Inside a robot's base, five leads run level past the side of a motor and must be held there, so that the twisting harness beyond cannot pull on their plugs. Measure down from the underside of a cast ledge and sideways from the motor's flat side: three 7 mm leads lie 53.5, 60.5 and 68 mm down, a 5 mm and a 7 mm signal lead lie 23.5 and 30 mm down, and all their centres are 11 mm from the motor. The ledge's underside starts 2.5 mm from the motor and has two M4 threads 8 mm out, 12 mm apart along the leads; the casting's wall is 21.5 mm out at the ledge and leans away to 22.4 mm at 80 mm down. Cable ties 3.6 mm wide are available, the space is dry and closed, and 1,200 are needed a year.

The leads need a flat surface beside them, hung from threads above. An L of 1.5 mm DC01 steel does both with one bend, so it is laser cut, bent, tumbled and zinc plated.

The 14 mm flange lies under the ledge and ends 2.5 mm from the motor. The 80 mm leg hangs with its face 15 mm from the motor, just outside the 7 mm leads, whose far sides are at 14.5 mm. Its back is at 16.5 mm, which leaves at least 5 mm to the wall for the ties.

Each group of leads gets its own tie, so power and signal leads stay apart. The slots lie just outside each group: 19.5 and 35.5 mm down for the signal leads, 48.5 and 73.5 mm for the power leads. At 4.6 × 2.2 mm they pass the 3.6 mm band. The leg is 26 mm wide, and two 4.5 mm holes take the M4 screws.

The part in CadQuery (millimetres):

```python
"""Harness bracket. Hangs under the base's ledge, and the harness is tied to its leg.
y runs down from the ledge's underside; z runs toward the motor from the leg's back, which is 16.5 mm from it."""

import cadquery as cq

CLEAR = {3: 3.4, 4: 4.5, 5: 5.5, 6: 6.6, 8: 9, 10: 11}
BRACKET, BRACKET_T, BRACKET_HOLES = (26, 80, 14), 1.5, ((-6, 8.5), (6, 8.5))  # width, leg, flange
TIE_SLOT = (4.6, 2.2)
POWER_TIE = (48.5, 73.5)
SIGNAL_TIE = (19.5, 35.5)
SADDLE_BEND = 1.5

(width, leg, flange), t = BRACKET, BRACKET_T
bend = t / 2 + SADDLE_BEND * t  # outer radius

bracket = (
    cq.Workplane("YZ")
    .moveTo(leg, 0)
    .lineTo(bend, 0)
    .tangentArcPoint((0, bend), relative=False)
    .lineTo(0, flange)
    .lineTo(t, flange)
    .lineTo(t, bend)
    .tangentArcPoint((bend, t), relative=False)
    .lineTo(leg, t)
    .close()
    .extrude(width / 2, both=True)
)

tie_slots = (
    cq.Workplane("XY")
    .pushPoints([(0, y) for y in POWER_TIE + SIGNAL_TIE])
    .rect(*TIE_SLOT)
    .extrude(t)
    .edges("|Z")
    .fillet(0.5)
)
holes = cq.Workplane("XZ").pushPoints(BRACKET_HOLES).circle(CLEAR[4] / 2).extrude(-t)

result = bracket.cut(tie_slots).cut(holes)
```
